- 30,000 a year, for a safety switch. The part holds the cam mechanism in a steel head and guides the plunger.
- Datum: centre of the joint between head and body; x into the body, z up.
- Head: 20.9 mm square inside, 2.5 mm screws on a 19.4 mm square. Rails fill |y| = 5.3 to 7.5 below z = -7.9. Stop faces at x = -19.2, |y| = 5.2 to 7.8.
- Shaft: 3 mm, along y at x = -11.3, z = 0; up to 18 + 15 = 33 N towards -x (plunger + key). Cam 4.4 mm wide. Keys, 12.4 mm wide, pass at z = -7.6 to -5.6, up to x = -1.7, or at x = -18.9 to -16.9.
- Two locks, |y| = 2.3 to 6.3, with 3 mm stubs out to 7.95 at x = -14.7, z = 8.7.
- Lock springs, 3.6 mm outside, end at x = -2.5, |y| = 4.3, z = -0.4, tilted 28°.
- Plunger: 3.6 mm (y) x 4 mm (z), slides along x.
- Body bore: 11.2 mm, tapering to 11 mm at x = 9. A seal's rim, 10.1 mm outside, needs backing at x = 9; its 5.2 mm neck comes forward to x = 5.4.
- Wet, -25 to +80 °C.

Shaft, locks, springs and plunger all need their places held to each other, so one moulding in glass-filled nylon carries them. It pulls along x; two slides form the bearings.

The base is 20.6 mm square. Six crush ribs bite up to 0.15 mm into the head's walls and hold it for assembly. Its lower corners are cut away for the rails, so it goes in one way only.

Two cheeks stand 12.9 mm apart at the base and clear the locks by at least 0.15 mm. Each takes half of the 33 N: 16.5 / (3 x 1.6) = 3.4 MPa in the shaft's bore. Their ends meet the stop faces at x = -19.2, so this load goes into steel and not into the crush ribs.

The lock bearings are slots 3.15 mm wide, open at the top so that the stubs drop in; the head's wall closes them. The slots' round ends are centred at the stubs' z = 8.7: with ends at z = 7.2, the stubs could sink 1.5 mm and the locks would lose their place. The spring seats start 2.8 mm from the middle, 0.6 mm clear of the cam.

A rectangular guide 5.7 mm long keeps the plunger from turning. The spigot around it ends at x = 9 to back the seal, and its 7.4 mm bore leaves room for the neck.

The part in FreeCAD (millimetres):

```python
"""Cam support. Carries shaft and locks, guides the plunger and clamps the boot's rim; crush ribs hold it in the head"""

import math

import FreeCAD as App
import Part
from FreeCAD import Vector

DRAFT = 0.6
PLAY = 0.15
SIDES = (-1, 1)
SPIGOT_D = 11
SPIGOT_L = 9
HEAD_W = 24.9
HEAD_SCREW_PITCH = 19.4
KEY_OFFSET = 6.6
HEAD_WALL = 2
HEAD_HOLE_D = 2.9
THROAT = 2.5
RAIL_Y = 6.4
RAIL_W = 2.2
HEAD_IN = HEAD_W - 2 * HEAD_WALL
RAIL_OFFSET = KEY_OFFSET + THROAT / 2 + 0.05
CAM_X = -11.3
SHAFT_BORE = 3.1
BASE_T, CHEEK_Y, CHEEK_T, CHEEK_Z0, CHEEK_Z1, CRUSH_R, CRUSH = 1.5, 6.45, 1.8, -5, 10, 0.6, 0.15
CRUSH_RIBS = [(HEAD_IN / 2 + CRUSH - CRUSH_R, 0), (7.3, HEAD_IN / 2 + CRUSH - CRUSH_R), (3.5, CRUSH_R - CRUSH - HEAD_IN / 2)]
LOCK_Y = 4.3
LOCK_PIVOT, PIVOT_D = Vector(-3.4, 8.7, 0), 3
LOCK_SEAT = App.Placement(Vector(1.5, -4.3, 0), App.Rotation(Vector(0, 0, 1), 28))  # of its spring
BASE_SEAT_Y = 2.8  # the springs' fixed seats stand clear of the cam at both ends of its float
ROD_W = 3.6
NOSE_R = 2
SLEEVE_L = 4.2
SPIGOT_BORE = 7.4
LOCK_SPRING = (0.25, 3.6, 7, 11, 8.3)
BASE_SEAT = LOCK_SEAT * App.Placement(Vector(LOCK_SPRING[4], 0, 0), App.Rotation())

X_DIR = Vector(1, 0, 0)


def narrowing(length, angle=DRAFT):
    """What a draft takes off each side over a length."""
    return length * math.tan(math.radians(angle))


def drafted_bar(x, length, y, z, width, height):
    """Bar along -x from a rectangle centred on (x, y, z), narrowing by the draft."""
    sections = []
    for px, inset in ((x, 0), (x - length, narrowing(length))):
        w, h = width / 2 - inset, height / 2 - inset
        corners = [(-w, -h), (w, -h), (w, h), (-w, h), (-w, -h)]
        sections.append(Part.makePolygon([Vector(px, y + dy, z + dz) for dy, dz in corners]))
    return Part.makeLoft(sections, True, True)


def corner_pads(radius):
    """Four squares that run out past the head's corners, rounded about the screws."""
    pads = []
    centre = HEAD_SCREW_PITCH / 2 + radius
    for y in (-centre, centre):
        for z in (-centre, centre):
            pad = Part.makeBox(BASE_T, 4 * radius, 4 * radius, Vector(-BASE_T, y - 2 * radius, z - 2 * radius))
            pads.append(pad.makeFillet(radius, [e for e in pad.Edges if e.BoundBox.XLength > BASE_T / 2]))
    return pads


def crush_rib(y, z):
    """Cone along -x, turned so that its seam lies inside the base."""
    length = BASE_T - PLAY
    rib = Part.makeCone(CRUSH_R, CRUSH_R - narrowing(length, 7), length, Vector(-PLAY, y, z), -X_DIR)
    if z < 0:
        rib.rotate(Vector(0, y, z), X_DIR, 180)
    return rib


def cheeks():
    return [
        drafted_bar(-BASE_T, RAIL_OFFSET - CAM_X - BASE_T, s * (CHEEK_Y + CHEEK_T / 2), (CHEEK_Z0 + CHEEK_Z1) / 2,
                    CHEEK_T, CHEEK_Z1 - CHEEK_Z0)
        for s in SIDES
    ]


# side view: x along x, y along z, its normal along -y
side = App.Placement(Vector(CAM_X, 0, 0), App.Rotation(X_DIR, 90))

base_w = HEAD_IN - 2 * PLAY
base = Part.makeBox(BASE_T - PLAY, base_w, base_w, Vector(-BASE_T, -base_w / 2, -base_w / 2))
notches = corner_pads(HEAD_HOLE_D / 2)
notch_w, notch_h = HEAD_IN - 2 * RAIL_Y + RAIL_W, HEAD_IN - 2 * RAIL_OFFSET
for s in SIDES:
    corner = Vector(-BASE_T, s * HEAD_IN / 2 - notch_w / 2, -HEAD_IN / 2 - notch_h / 2)
    notches.append(Part.makeBox(BASE_T, notch_w, notch_h, corner))
for notch in notches:
    base = base.cut(notch)

ribs = [crush_rib(s * y, z) for y, z in CRUSH_RIBS for s in SIDES]
support = base.multiFuse(ribs).removeSplitter()
support = support.multiFuse(cheeks()).removeSplitter()

# seats of the lock springs
low, high = [BASE_SEAT.multVec(Vector(0, y, 0)) for y in (-2.4, 2)]
for s in SIDES:
    outline = Part.makePolygon([low, Vector(low.x, high.y, 0), high, low])
    outline.translate(Vector(0, 0, s * BASE_SEAT_Y))
    seat = Part.Face(outline).extrude(Vector(0, 0, s * (CHEEK_Y + CHEEK_T / 2 - BASE_SEAT_Y)))
    peg = Part.makeCone(1.4, 0.8, 1, BASE_SEAT.Base + Vector(0, 0, s * LOCK_Y), BASE_SEAT.Rotation.multVec(-X_DIR))
    support = support.fuse(seat.transformed(side.toMatrix())).removeSplitter()
    support = support.fuse(peg.transformed(side.toMatrix())).removeSplitter()

# spigot and plunger guide
spigot_l = SPIGOT_L + PLAY
spigot = Part.makeCone(SPIGOT_D / 2, SPIGOT_D / 2 - narrowing(spigot_l), spigot_l, Vector(-PLAY, 0, 0), X_DIR)
support = support.fuse(spigot).removeSplitter()
bore_l = SPIGOT_L - SLEEVE_L
bore = Part.makeCone(SPIGOT_BORE / 2, SPIGOT_BORE / 2 - narrowing(bore_l), bore_l, Vector(SPIGOT_L, 0, 0), -X_DIR)
support = support.cut(bore)
support = support.cut(drafted_bar(SLEEVE_L, SLEEVE_L + BASE_T, 0, 0, ROD_W + 2 * PLAY, 2 * (NOSE_R + PLAY)))

# bearings of the shaft, and open ones for the locks, which the head's wall closes
slot_w = PIVOT_D + PLAY
through = Vector(0, 0, -HEAD_IN / 2)
slot_end = LOCK_PIVOT + through
bearings = [
    Part.makeCylinder(SHAFT_BORE / 2, HEAD_IN, through),
    Part.makeCylinder(slot_w / 2, HEAD_IN, slot_end),
    Part.makeBox(slot_w, PIVOT_D, HEAD_IN, slot_end - Vector(slot_w / 2, 0, 0)),
]
for bearing in bearings:
    support = support.cut(bearing.transformed(side.toMatrix()))

result = support.removeSplitter()
Part.show(result)
```
